A trolley hangs 3,000 kg from a swivel, and this part passes that pull to two side frames. Heights run from the frames' level faces, on which it rests; other sizes run from the swivel's axis.
- The beam passes 25.4 mm up.
- The frames' upright walls stand 56 to 74 mm out, with 6.35 mm root fillets.
- The swivel nut has a 41.9 mm barrel pointing down and a 64.8 × 7.5 mm head. The head turns on a 45 × 65 × 5 mm thrust bearing, and its O-ring seals in a 65.2 mm bore.
- Four M14 tee nuts, at 48 mm each way along the beam, slide from 18 to 36 mm out. Necks are 21 × 15.7 × 11.5 mm with 5 mm corners, heads 28.6 × 22.2 × 5.5 mm. Unbolted nuts must stay in.
- Load: 29.4 kN down, 44 kN at proof; each bolt clamps with 48 kN.
- Dusty air; 300 a year.

With 25.4 mm under the beam, I take 101.6 × 19.05 mm flat bar in S355, cut to 160 mm. That leaves 6.4 mm free, provided nothing stands above the plate. So bearing and nut head sink into a recess 12.5 mm deep, which leaves a 6.55 mm floor round a 42 mm bore.

The bar's square lower edges would sit on the frames' root fillets at the narrowest setting, so they are chamfered 2 mm.

The tee nuts run in closed slots, 39.3 × 16 mm, whose ends stop them after 18 mm. Grooves 23 mm wide and 7 mm deep sink their heads. The 12.05 mm left under each groove is more than the neck's 11.5, so the bolt clamps the plate and not the nut against the frame. Small lugs staked from the groove's edges narrow it to 20.6 mm, and a loose nut slides but can't come out. Recess, grooves and slots are all milled from the beam side.

The model, in build123d:

```python
"""Cross plate. The face toward the beam lies on z = 0."""

from build123d import *

BOLT_X, BOLT_Y = 36, 48  # from the middle of the trolley
WIDTH_STEP = 18  # how far each nut slides
PLATE_W, PLATE_L, PLATE_T = 101.6, 160, 19.05
PLATE_EDGE = 2  # clears the frames' root fillets
RECESS_D, RECESS_DEEP, RECESS_LEAD = 65.2, 12.5, 1  # guides the thrust bearing, and keeps the swivel nut clear of the beam
SLOT_W, SLOT_R, SLOT_PLAY = 16, 5, 0.3  # throat and neck as DIN 508 has them for M14
GROOVE_W, GROOVE_DEEP = 23, 7  # sinks the slot nuts' heads
LUG_L, LUG_W, LUG_T = 8, 1.2, 1  # staked from the grooves' edges, so that an unbolted nut slides but can't drop out
NECK_L = 21
SLOT_X, SLOT_L = BOLT_X - WIDTH_STEP / 2, WIDTH_STEP + NECK_L + SLOT_PLAY
SWIVEL_BORE = 42
UP = (Align.CENTER, Align.CENTER, Align.MIN)
staked = True

with BuildPart() as plate:
    Box(PLATE_W, PLATE_L, PLATE_T, align=UP)
    chamfer(plate.edges().filter_by(Axis.Y).group_by(Axis.Z)[-1], PLATE_EDGE)
    Cylinder(RECESS_D / 2, RECESS_DEEP, align=UP, mode=Mode.SUBTRACT)
    chamfer(plate.edges().filter_by(GeomType.CIRCLE).sort_by(Axis.Z)[0], RECESS_LEAD)
    Hole(SWIVEL_BORE / 2)
    with GridLocations(0, 2 * BOLT_Y, 1, 2):
        Box(PLATE_W, GROOVE_W, GROOVE_DEEP, align=UP, mode=Mode.SUBTRACT)
    with BuildSketch(), GridLocations(2 * SLOT_X, 2 * BOLT_Y, 2, 2):
        RectangleRounded(SLOT_L, SLOT_W, SLOT_R)
    extrude(amount=PLATE_T, mode=Mode.SUBTRACT)
    if staked:
        with GridLocations(2 * SLOT_X, 2 * BOLT_Y, 2, 2):
            with GridLocations(0, GROOVE_W - LUG_W, 1, 2):
                Box(LUG_L, LUG_W, LUG_T, align=UP)
            with GridLocations(0, GROOVE_W + 2 * LUG_W, 1, 2):
                Box(LUG_L, 2 * LUG_W, LUG_T / 2, align=UP, mode=Mode.SUBTRACT)  # the punch's dents

result = plate.part
```
